- Job: spreads the load of a 1,040 kg robot arm over a concrete floor.
- Datum: centre of the plate, x and y along its edges.
- Robot foot: three M20 bolts at (-204.3, 297.8), (-160.4, -358.2) and (341.9, -68.2), each through a spacer of 90 mm diameter that stands on the plate.
- Floor: four M20 anchors at (±385, 430) and (±385, 150); four M16 anchors at (±385, -165) and (±385, -430).
- Load: up to 20 kN of upward pull at one foot bolt, and 5 kN m of twist about the robot's upright axis at (-9, -40).
- Room: nothing farther than 800 mm from that axis.
- Environment: grinding dust, dry floor.
- Number: 600 a year.

The plate has to turn three foot bolts into eight floor anchors. A flat piece of S235 does that without welding; it is cut by laser, then drilled and tapped in a jig.

It is 870 × 950 mm. That leaves 50 mm from the anchors to the long edges and 45 mm to the short ones, and puts the farthest corner 678 mm from the robot's axis, inside the 800 allowed.

It is 25 mm thick so that the foot bolts can screw straight into it, with no nuts under the plate to be let into the concrete. A bolt that reaches 22 mm into it has roughly 1,000 mm² of thread in shear, so a pull of 20 kN makes 20 MPa. Tightening loads the thread more. The foot bolts are of class 12.9, and at their full torque each would pull with about 220 kN; that makes 220 MPa, and S235 of this thickness yields in shear at about 130. They must therefore be tightened to 300 N m and no more, which clamps with about 75 kN if the threads are dry and 100 kN if they are oiled. Even with 100 kN and the whole 20 kN on top, the thread then sees 120 MPa. With 75 kN, 55 kN of clamping is left under that pull, and the twist, 4.6 kN sideways at each bolt, needs 31 kN at a friction of 0.15. The anchor holes are 22 and 17.5 mm, which gives 2 and 1.5 mm of play for anchors set a little off. The corners are rounded by 6 mm.

The part in build123d (millimetres):

```python
"""Floor plate."""

import math
from typing import NamedTuple
from build123d import *

def corners(length, width, about=(0, 0)):
    return [(about[0] + a * length / 2, about[1] + b * width / 2) for a, b in ((1, 1), (-1, 1), (-1, -1), (1, -1))]


PITCH = {4: 0.7, 5: 0.8, 6: 1, 8: 1.25, 10: 1.5, 12: 1.75, 16: 2, 20: 2.5}
CLEARANCE = {4: 4.5, 5: 5.5, 6: 6.6, 8: 9, 10: 11, 12: 13.5, 16: 17.5, 20: 22}
CAP_HEAD = {4: (7, 3), 5: (8.5, 4), 6: (10, 5), 8: (13, 6), 10: (16, 8), 12: (18, 10), 16: (24, 14), 20: (30, 17)}  # ISO 4762
PLATE, PLATE_T, PLATE_CENTRE, PLATE_ANGLE = (870, 950), 25, (28, 30), -30
ANCHORS = [(385, 430), (385, 150), (-385, 150), (-385, 430)]
ANCHOR_BOLTS = [(385, -165), (385, -430), (-385, -165), (-385, -430)]
SPACER_T = 16
FOOT_BOLTS = [(390, 0), (-200, 290), (-200, -290)]
X, Y, Z = Vector(1, 0, 0), Vector(0, 1, 0), Vector(0, 0, 1)
VIEW = {"x": Plane.YZ, "y": Plane.XZ, "z": Plane.XY}  # outlines across x are (y, z), across y (x, z), across z (x, y)


def place(origin, z_dir, x_dir=None):
    return Plane(origin, x_dir=x_dir, z_dir=z_dir).location


def spots(way, level, points=((0, 0),), within=Location()):
    """Places on the face that looks toward `way` ("+z", "-y", ...), each with its Z out of the work."""
    axis, sign = way[1], 1 if way[0] == "+" else -1
    normal = {"x": X, "y": Y, "z": Z}[axis]
    return [within * place(VIEW[axis].from_local_coords(tuple(p)) + normal * level, normal * sign, VIEW[axis].x_dir) for p in points]


def rounded(points):
    """The polygon through (x, y, r), each corner rounded by its r."""
    if sum(a[0] * b[1] - a[1] * b[0] for a, b in zip(points, points[1:] + points[:1])) < 0:
        points = points[::-1]
    with BuildSketch() as outline:
        Polygon(*[p[:2] for p in points], align=None)
        for x, y, r in points:
            if r:
                fillet(outline.vertices().sort_by_distance((x, y, 0))[0], r)
    return outline.face()


def oblong(length, width, r, about=(0, 0)):
    return rounded([(*p, r) for p in corners(length, width, about)])


def contour(profile):
    """A turned section as (radius, height) points, with its chamfers."""
    points, out = [Vector(p[0] / 2, p[1]) for p in profile], []
    for k, (p, given) in enumerate(zip(points, profile)):
        size = given[2] if len(given) > 2 else 0
        out += [p + (q - p).normalized() * size for q in (points[k - 1], points[(k + 1) % len(points)])] if size else [p]
    return [(p.X, p.Y) for p in out]


def half_section(profile):
    return Face(Wire.make_polygon([(r, 0, z) for r, z in contour(profile)]))


def turned(profile, at=Location()):
    with BuildPart() as body:
        revolve(half_section(profile), Axis.Z)
    return body.part.moved(at)


class Holes(NamedTuple):
    """Drilled holes; kind: "plain", "fixture", "countersunk", "reamed", "tapped" (blind) or "tapped through"; sink: a counterbore (d, depth, height cleared above)."""
    at: list
    d: float
    depth: float
    kind: str = "plain"
    sink: tuple = None
    fine_pitch: float = None

    @property
    def heads(self):
        return [p * Pos(0, 0, -self.sink[1] if self.sink else 0) for p in self.at]

    def solids(self):
        wide, deep, above = self.sink or (self.d, 0, 0)
        cone = (wide - self.d) / 2 * math.tan(math.radians({"fixture": 31, "countersunk": 45}.get(self.kind, 0)))
        top = [(0, above), (wide, above), (wide, -deep), (self.d, -deep - cone)] if self.sink else [(0, 0), (self.d, 0)]
        core, end = (self.d - PITCH[self.d], self.depth + 3 * PITCH[self.d]) if self.kind == "tapped" else (0, self.depth)
        tool = turned([*top, (self.d, -self.depth), *([(core, -self.depth), (core, -end)] if core else []), (0, -end)])
        return [tool.moved(p) for p in self.at]


def clear(at, size, depth, sunk=0, above=0):
    return Holes(at, CLEARANCE[size], depth, sink=(math.ceil(CAP_HEAD[size][0] + 1.5), sunk, above) if sunk or above else None)


def machine(cuts):
    for cut in cuts.values():
        add(cut.solids(), mode=Mode.SUBTRACT)


def point(frame, *p):
    return (frame * Pos(*p)).position


FLOOR = Pos(*PLATE_CENTRE) * Rot(0, 0, PLATE_ANGLE)
BASE = Pos(0, 0, PLATE_T + SPACER_T) * Rot(0, 0, 90)
FLOOR_PLATE_CUTS = dict(
    foot_bolts=Holes([Pos(point(FLOOR.inverse() * BASE, *p, -SPACER_T)) for p in FOOT_BOLTS], 20, PLATE_T, "tapped through"),
    anchor_bolts=clear(spots("+z", PLATE_T, ANCHOR_BOLTS), 16, PLATE_T),
    anchors=clear(spots("+z", PLATE_T, ANCHORS), 20, PLATE_T))

with BuildPart() as plate:
    extrude(oblong(*PLATE, 6), PLATE_T)
    machine(FLOOR_PLATE_CUTS)

result = plate.part
```
